The toothed belt that turns the rear brush needs a guard against fingers, grit and spray. It bolts to the outside of a flat aluminium arm, 6.35 mm thick.

Datum: the motor's axis on the arm's outer face; x runs toward the roller, y is above that line, and seen from outside the roller lies to the left. The roller's axis is at x 207.5. Both pulleys are 51 mm over their flanges and reach 32 mm out from the arm. The belt's back runs at y ±25.

The arm has M4 threads at (46.7, 35), (179.7, 33), (27.7, −33), (103.7, −38) and (179.7, −33). We stock M4 x 50 cap screws for it.

Users take the guard off to tension the belt. Sixty are needed a year, and the case for the other end of the robot has the opposite hand.

Sixty a year of one hand would never repay a mould. Printed PA12 needs none, is tough, and makes the opposite hand from a mirrored file.

The case is one shell with 3 mm walls, open toward the arm. Its ends are 35 mm in radius, which leaves 6.5 mm round the pulley flanges. Two long arcs join them and swell to 45 mm from the middle line, so the screws fit outside the belt.

Five 11 mm pillars run the full depth and stand on the arm, so tightening a screw does not crush the shell. The nearest keep 2.4 mm from the belt's back. The case is 48 mm deep. With the screw heads sunk 4 mm, a 50 mm screw passes through the pillar and fills the arm's thread.

The outer edge is chamfered 1.5 mm, and a shallow groove runs round the middle.

CAD program (OpenSCAD, mm):

```openscad
// Rear belt case. Origin on the motor's axis at the arm's outer face, X toward the roller, Z out of the arm.
//
// In the finished, mirrored part Y points below the middle line, so its pillars have the opposite sign of y to the arm's threads.

$fn = 96;
eps = 0.01;

CENTRES = 207.5;
CASE_R = 35;
CASE_BELLY = 45;
CASE_H = 48;
CASE_WALL = 3;
CASE_CHAMFER = 1.5;
CASE_SCREWS = [for (p = [[-57, 35], [76, 33], [-76, -33], [0, -38], [76, -33]]) [CENTRES / 2 + p[0], p[1]]];
CASE_SEAM = [0.8, 0.6];  // width, depth

// Points along an arc, without its last one
function arc(centre, r, from, to) =
    [for (i = [0 : $fn - 1]) let (a = from + (to - from) * i / $fn) centre + r * [cos(a), sin(a)]];

// Round ends about motor and roller, joined by two long arcs.
module case_outline(grow = 0) {
    sweep = (pow(CENTRES / 2, 2) + pow(CASE_BELLY, 2) - pow(CASE_R, 2)) / (2 * (CASE_BELLY - CASE_R));
    lean = asin(CENTRES / 2 / (sweep - CASE_R));
    r = CASE_R + grow;
    polygon(concat(
        arc([CENTRES, 0], r, lean - 90, 90 - lean),
        arc([CENTRES / 2, CASE_BELLY - sweep], sweep + grow, 90 - lean, 90 + lean),
        arc([0, 0], r, 90 + lean, 270 - lean),
        arc([CENTRES / 2, sweep - CASE_BELLY], sweep + grow, 270 - lean, 270 + lean)
    ));
}

module seam() {
    width = CASE_SEAM[0];
    depth = CASE_SEAM[1];
    difference() {
        translate([(CENTRES - width) / 2, -CASE_BELLY - 1, -eps])
            cube([width, 2 * (CASE_BELLY + 1), CASE_H + 2 * eps]);
        translate([0, 0, -1])
            linear_extrude(CASE_H - depth + 1) case_outline(-depth);
    }
}

module shell() {
    difference() {
        hull() {
            linear_extrude(CASE_H - CASE_CHAMFER) case_outline();
            linear_extrude(CASE_H) case_outline(-CASE_CHAMFER);
        }
        seam();
        translate([0, 0, -1])
            linear_extrude(CASE_H - CASE_WALL + 1) case_outline(-CASE_WALL);
    }
}

module belt_case() {
    difference() {
        union() {
            shell();
            for (p = CASE_SCREWS)
                translate(p) cylinder(d = 11, h = CASE_H - CASE_WALL + eps);
        }
        for (p = CASE_SCREWS)
            translate(p) {
                translate([0, 0, -1]) cylinder(r = 2.4, h = CASE_H + 2);
                translate([0, 0, CASE_H - 4]) cylinder(r = 4, h = 4 + 1);
            }
    }
}

mirror([0, 1, 0]) belt_case();
```
